In a small quadcopter a 0.8 g camera module, 8.5 mm square, must hang below the front edge of a circuit board and look straight ahead, also after a 1 m drop. Take the board's underside as z 0 and the aircraft's centre as x 0: the board is 1 mm thick, ends at x 27 and has two 1.7 mm holes at x 23, y ±3.7; the camera's back belongs at x 26.8 and its centre at z −7.2, and a flat cable 6 mm wide rises from its top past the board's edge. A sensor board stands upright in front, its back at x 30.1, from z −1.8 to 7.4 and y −4 to 14.6, and it needs support from behind near y ±4 when somebody pushes on it. There are 20,000 aircraft a year.

One ABS moulding does both jobs, holding the camera and backing the sensor board. A 1.2 mm foot lies against the underside of the circuit board. Two 1.6 mm pegs pass its holes and set the camera's direction, and adhesive holds the joint.

From the foot a 1.2 mm back wall hangs down behind the camera, with a 1 mm cheek on either side. The cheeks leave 0.2 mm of play a side at their lower end and close in slightly toward the foot, because they are drafted for the mould. The module is bonded in.

Two fingers at the top stop the camera at z −2.95, which puts its centre at z −7.2. They stand 6.6 mm apart, so the 6 mm cable passes between them. In front of the circuit board they rise to z 1 and fill the space from x 27.1 to 30.0. The sensor board, 0.1 mm away, is thus propped against the board's edge and can't be pushed in.

CAD program (CadQuery, mm):

```python
"""Camera holder. It hangs under the flight board (z = 0) on two pegs, with the camera's back on x = 0. Two fingers stop the camera above, let its cable
pass between them, and prop the front infrared board against the flight board's edge.."""

import math
import cadquery as cq

WALL = 1.2
DRAFT = 0.6
RIB = 1
PEG_D = 1.6
CAMERA_Z = 23
BOARD = 54
BOARD_T = 1
VIDEO_Z = 37.2
SPACER_H = 6
FLIGHT_Z = VIDEO_Z - SPACER_H - BOARD_T
SENSOR_FACE = 31.1
CAMERA_SIDE = 8.5
CAMERA_BACK = 26.8
CAMERA_PLAY = 0.2
FLEX_W = 6
HOLDER_FOOT, HOLDER_PEGS = 6, [(23, -3.7), (23, 3.7)]


def tan(degrees):
    return math.tan(math.radians(degrees))


def turned(*points):
    """The outline (r, z) revolved about Z."""
    return cq.Workplane("XZ").polyline(points).close().revolve(360, (0, 0, 0), (0, 1, 0))


def prism(x, y, tip, root, draft=DRAFT):
    """A drafted rib or block: x by y at the height of its tip, wider toward its root."""
    grow = abs(root - tip) * tan(draft)
    return (
        cq.Workplane("XY", origin=(0, 0, tip))
        .rect(x, y)
        .workplane(offset=root - tip)
        .rect(x + 2 * grow, y + 2 * grow)
        .loft(ruled=True)
    )


def peg(shoulder, tip):
    """A pin that passes a board, with a cone to lead it in."""
    lead = math.copysign(0.3, shoulder - tip)
    return turned((0, tip), (PEG_D / 2 - 0.3, tip), (PEG_D / 2, tip + lead), (PEG_D / 2 + 0.02, shoulder), (0, shoulder))


top, side = CAMERA_Z + CAMERA_SIDE / 2 - FLIGHT_Z, CAMERA_SIDE / 2 + CAMERA_PLAY
bottom, edge, reach = top - CAMERA_SIDE, BOARD / 2 + 0.1 - CAMERA_BACK, SENSOR_FACE - BOARD_T - 0.1 - CAMERA_BACK
gap = FLEX_W / 2 + 0.3
finger_y = (gap + side + RIB / 2) / 2

part = prism(HOLDER_FOOT - WALL + 0.4, 2 * side + RIB, -WALL, 0).translate((-(HOLDER_FOOT + WALL) / 2, 0, 0))
part = part.union(prism(WALL, 2 * side + RIB, bottom, 0).translate((-WALL / 2 - 0.1, 0, 0)))
for y in (side + RIB / 2, -side - RIB / 2):
    part = part.union(prism(2 * reach - 0.4, RIB, bottom, 0).translate((0, y, 0)))
for y in (-finger_y, finger_y):
    part = part.union(prism(reach + 0.4, side + RIB / 2 - gap, top, 0).translate((reach / 2 - 0.2, y, 0)))
for y in (-finger_y, finger_y):
    part = part.union(prism(reach - edge, side + RIB / 2 - gap, BOARD_T, 0).translate(((edge + reach) / 2, y, 0)))
for x, y in HOLDER_PEGS:
    part = part.union(peg(0, BOARD_T + 0.4).translate((x - CAMERA_BACK, y, 0)))

result = part
```
